Protect a satellite antenna on the tail of a spraying drone.

- Datum: the antenna's axis on the tail cover's flat top; x outboard, z up.
- Antenna: 28 mm across and 56 mm high, already screwed to the cover.
- Its cable enters the cover by a 10 mm hole, 14 mm from the axis toward the tail. Hole and cable must be covered too.
- The cover, in ASA, is flat only as far as x = 11. There it falls away at about 55°, over a rounded edge.
- The antenna needs a clear view of the sky through the part.
- Sun, 45 °C, pesticide, washing. No holes may be added to the cover.
- It is used on both sides of the tail: 1,200 a year.

The cable hole decides the foot. It reaches 19 mm from the axis, so the housing must be clearly wider there than the 28 mm antenna needs. I make a low drum, about 54 mm across and 16 mm high, and step in above it to a tower that tapers from 45 to 38 mm. A straight cylinder would only add plastic and wind area.

At that width the foot overhangs the cover's sloping edge. Its lower end is therefore cut to the cover's own shape and reaches down over the slope on the outboard side. This also stops the housing from turning while the glue sets. The foot ends at z = -22, where half the wall's thickness lands on the slope. If it ended 2 mm higher, its inner edge would stand up to 0.3 mm off the slope over the outermost 9 mm, and washing water could get in wherever the glue didn't bridge that slit.

ASA matches the cover, bonds well to it and stands the sun. With no metal in it, the sky stays visible to the antenna. The wall is 2 mm, and 5 mm stay free over the antenna. It is injection-moulded on a plain core from a sprue on top. The body is round, and one shape serves both sides when turned by half a turn.

CAD program (FreeCAD, mm):

```python
"""Antenna housing."""

import math
import FreeCAD as App
import Part
from FreeCAD import Vector

COVER_R = 5
COVER_HALF = 186
RADOME_WALL = 2
WING_Z = 670
ANTENNA = (157, 265)
ANTENNA_TOP = 733
TAIL_FACETS = [((COVER_HALF, 300, 530), (COVER_HALF, 200, 550), (184, 300, 648)), ((184, 200, 647), (184, 300, 647), (168, 300, WING_Z))]


def outline(points):
    """A flat polygon, from radius and height; a third number in a point rounds that corner."""
    corners = [Vector(p[0], 0, p[1]) for p in points]
    bends = []
    for i, p in enumerate(corners):
        r = points[i][2] if len(points[i]) > 2 else 0
        if not r:
            bends.append((p, None, p))
            continue
        u = (corners[i - 1] - p).normalize()
        v = (corners[(i + 1) % len(corners)] - p).normalize()
        half = u.getAngle(v) / 2
        reach = r / math.tan(half)
        middle = p + (u + v).normalize() * (r / math.sin(half) - r)
        bends.append((p + u * reach, middle, p + v * reach))
    edges = []
    for i, (start, middle, end) in enumerate(bends):
        edges.append(Part.LineSegment(bends[i - 1][2], start).toShape())
        if middle is not None:
            edges.append(Part.Arc(start, middle, end).toShape())
    return Part.Face(Part.Wire(edges))


def lathe(points):
    """A body of revolution about an upright axis, from radius and height."""
    return outline(points).revolve(Vector(0, 0, 0), Vector(0, 0, 1), 360)


def tail_body():
    """The rear cover's wing under the antenna, with its edges rounded."""
    body = Part.makeBox(100, 80, 70, Vector(100, 225, WING_Z - 70))
    for corners in TAIL_FACETS:
        a, b, c = [Vector(*p) for p in corners]
        normal = (b - a).cross(c - a).normalize()
        if normal.x < 0:
            normal = normal * -1
        body = body.cut(Part.makeCylinder(300, 300, a, normal))
    edges = [e for e in body.Edges
             if e.BoundBox.YLength > 70 and e.CenterOfMass.x > 160 and e.CenterOfMass.z > 640]
    return body.makeFillet(COVER_R, edges)


def antenna_body(inset=0):
    top, step = ANTENNA_TOP - WING_Z - inset, 16 - inset
    # The foot reaches so low that half its wall lands on the cover's slope
    return lathe([(0, -22), (27.3 - inset, -22), (26.5 - inset, step, 2.5 - inset), (22.5 - inset, step + 1.5), (19 - inset, top, 3 - inset), (0, top)])


housing = antenna_body().cut(antenna_body(RADOME_WALL))
housing = housing.cut(tail_body().translated(Vector(-ANTENNA[0], -ANTENNA[1], -WING_Z)))

result = housing
Part.show(result)
```
